- The visible knob that opens a dust-bag cover. A finger pulls it 5 mm downward against a spring of 3 to 7 N.
- It sits in a round dish in the cover, 88 mm across at the skin and 13 mm deep, and must not stand far proud of the skin.
- The dish's floor is 3 mm thick, with an upright slot 8.6 mm wide and about 25 mm long.
- Behind the floor a sliding bolt is fixed to the knob by two 2.9 × 9.5 mm thread-forming screws, 12 mm apart along the slot. Knob and bolt must slide without pinching the floor.
- Used with dusty or gloved hands, several times a week.
- 4,000 a year, in the cover's colour.

Fingers need room above the knob more than they need a large knob. At 40 mm across, it leaves 24 mm to the dish's edge all round, and its top stands only 1 mm above the dish's plane.

PC-ABS matches the cover and takes thread-forming screws. The knob is an injection-moulded cup with walls of about 2.5 mm, so the face does not sink as a solid knob's would. Over the two bosses it still will: their walls are 2.8 mm thick where they meet the face, and about 1.5 mm, 60% of the face, is the most that leaves no mark. Bosses that thin would not hold the screws safely. Before the mould is cut, the pilot holes must therefore go from 14 to 14.7 mm deep, which leaves only the face's 2.5 mm over them, and the face must get a fine spark-eroded texture to hide the shallow marks that remain.

Two 7.4 mm bosses reach through the slot and guide the knob in it. They end 0.2 mm behind the dish's floor, and the rim stops 0.2 mm short of it in front. The screws therefore clamp the bolt to the bosses and never to the cover, and the latch stays free to slide.

The pull is light, but hands may be dusty. Nine small ribs stand on the upper side, just where the finger pushes down.

The model, in build123d:

```python
"""Latch knob. The origin is the middle of the dish, in its plane at the skin; z points out of the dish, y up along the slot."""

import math
from build123d import *

Z = Vector(0, 0, 1)
ADD = Mode.ADD
CUT = Mode.SUBTRACT


def sin(degrees):
    return math.sin(math.radians(degrees))


def cos(degrees):
    return math.cos(math.radians(degrees))


def tan(degrees):
    return math.tan(math.radians(degrees))


WALL = 3
SMALL_PILOT = 2.3
DISH_DEPTH = 13
KNOB_D = 40
LATCH_SCREWS = [(0, -6), (0, 6)]


def level(z):
    """Sketch plane (x, y), facing +z."""
    return Plane.XY.offset(z)


def frame(at, way):
    return Plane(Vector(at), z_dir=Vector(way))


def point(plane, *local):
    return plane.from_local_coords(local)


def polar(r, angle, about=(0, 0)):
    return about[0] + r * cos(angle), about[1] + r * sin(angle)


def outline(corners, inset=0, closed=True):
    """Lines and tangent arcs through corners (u, v, radius), set in by inset."""
    points, count = [Vector(c[0], c[1]) for c in corners], len(corners)
    hand = math.copysign(1, sum(points[k - 1].cross(points[k]).Z for k in range(count)))
    turns = []
    for k, p in enumerate(points):
        if not closed and k in (0, count - 1):
            turns.append([p])
            continue
        a, b = (p - points[k - 1]).normalized(), (points[(k + 1) % count] - p).normalized()
        p += Z.cross(a + b) * (hand * inset / (1 + a.dot(b)))
        r = corners[k][2] if len(corners[k]) > 2 else 0
        if r:
            r = max(r - inset * math.copysign(1, hand * a.cross(b).Z), 0.3)
            half = a.get_angle(b) / 2
            turns.append([p - a * r * tan(half), p + (b - a).normalized() * (r / cos(half) - r), p + b * r * tan(half)])
        else:
            turns.append([p])
    edges = []
    for k, turn in enumerate(turns):
        onward = turns[(k + 1) % count][0]
        if len(turn) > 1:
            edges.append(Edge.make_three_point_arc(*turn))
        if (closed or k < count - 1) and (onward - turn[-1]).length > 1e-6:
            edges.append(Edge.make_line(turn[-1], onward))
    return Wire(edges)


def cone(at, way, d, length, draft=0):
    if draft:
        return Solid.make_cone(d / 2, d / 2 - length * tan(draft), length, frame(at, way))
    return Solid.make_cylinder(d / 2, length, frame(at, way))


def boss(at, way, d, length, draft=0, mode=ADD):
    add(cone(at, way, d, length, draft), mode=mode)


def holes(plane, places, d, depth, draft=0):
    way = plane.z_dir * math.copysign(1, depth)
    add([cone(point(plane, u, v, 0), way, d, abs(depth), draft) for u, v in places], mode=CUT)


def turned(profile, plane=Plane.XY, mode=ADD, arc=(0, 360)):
    """A half section (r, z, radius) revolved about the plane's normal."""
    section = plane * (Rot(0, 0, arc[0]) * (Plane.XZ * Face(outline(profile))))
    revolve(section, Axis(plane.origin, plane.z_dir), arc[1] - arc[0], mode=mode)


floor = -DISH_DEPTH + 0.2
with BuildPart() as knob:
    turned([(KNOB_D / 2, floor), (KNOB_D / 2 - 1, 1, 3), (0, 1), (0, -1.5), (KNOB_D / 2 - 3.2, -1.5, 1), (KNOB_D / 2 - 2.4, floor)])
    for k in range(-4, 5):  # ribs for the finger that pushes it down
        boss((*polar(KNOB_D / 2 - 0.5, 90 + 7 * k), floor), Z, 1.8, 10, 1.5)
    for at in LATCH_SCREWS:
        boss((*at, floor - WALL - 0.4), Z, 7.4, DISH_DEPTH + 2, -0.6)
    holes(level(floor - WALL - 0.4), LATCH_SCREWS, SMALL_PILOT, DISH_DEPTH + 1, 0.6)

result = knob.part
```
